- Stands on a robot's deck, stops the battery from moving forward, and holds up a shelf for a heat sink.
- Datum: top of the deck, at the middle of its 8.3 × 2.8 mm slot; the deck is 2.5 mm thick.
- Battery: 21 mm high, resting on the deck, pressed on the rear face by foam with up to 18 N for good.
- Behind, a printed block 9 mm wide touches the rear face from 22 to 29.5 mm up. It has an M3 thread at 26 mm height, on the centre line.
- The shelf's underside is 33.5 mm up; its notch is 8.3 mm wide, 2.5 mm deep and 2.5 mm high. Shelf and sink weigh about 16 g.
- Dry room air; one per robot, five robots a year.

The steady push of the battery decides how this plate is held. Standing free, it would carry 18 N × 10.5 mm = 189 N mm at its 8 mm tab, or 23 MPa, too much for acrylic under lasting load. Screwed to the block at 26 mm height, it becomes a beam held at both ends. The moment falls to 18 × 10.5 × 15.5 / 26 = 113 N mm, which is 7 MPa in a 16 × 2.5 mm section. That takes the foot as a hinge. A cemented foot that can't turn carries 18 × 10.5 × 15.5 × 41.5 / (2 × 26²) = 90 N mm: 11 MPa if the 8 mm tab bears it alone, but 5 MPa across the full 16 mm. So the shoulders must be cemented to the deck as well as the tab.

So it is a 2.5 mm acrylic plate, laser-cut, 16 mm wide and 33.5 mm high between its shoulders, with a 3.4 mm hole at 26 mm. The width leaves 4 mm of shoulder beside each tab, for the deck below and the shelf above. Both tabs are 8 mm wide and 2.5 mm long. They locate the plate in its slot and the shelf on top while the cement sets.

CAD program (build123d, mm):

```python
"""Tall bracket, lying flat: x = 0 is its centre line, y = 0 the top of the deck (y is height), and z = 0 its rear face."""

from build123d import *

SHEET = 2.5
TAB = 8
M3_CLEAR = 3.4
BRACKET_W = 16
BRACKET_H = 33.5
CLAMP_Z = 26
width = BRACKET_W
height = BRACKET_H
top_tab = True
holes = [(0, CLAMP_Z)]
thickness = SHEET

with BuildPart() as plate:
    with BuildSketch():
        Rectangle(width, height, align=(Align.CENTER, Align.MIN))
        with Locations((0, -SHEET)):
            Rectangle(TAB, height + SHEET * (2 if top_tab else 1), align=(Align.CENTER, Align.MIN))
        for hole in holes:
            with Locations(hole):
                Circle(M3_CLEAR / 2, mode=Mode.SUBTRACT)
    extrude(amount=thickness)

result = plate.part
```
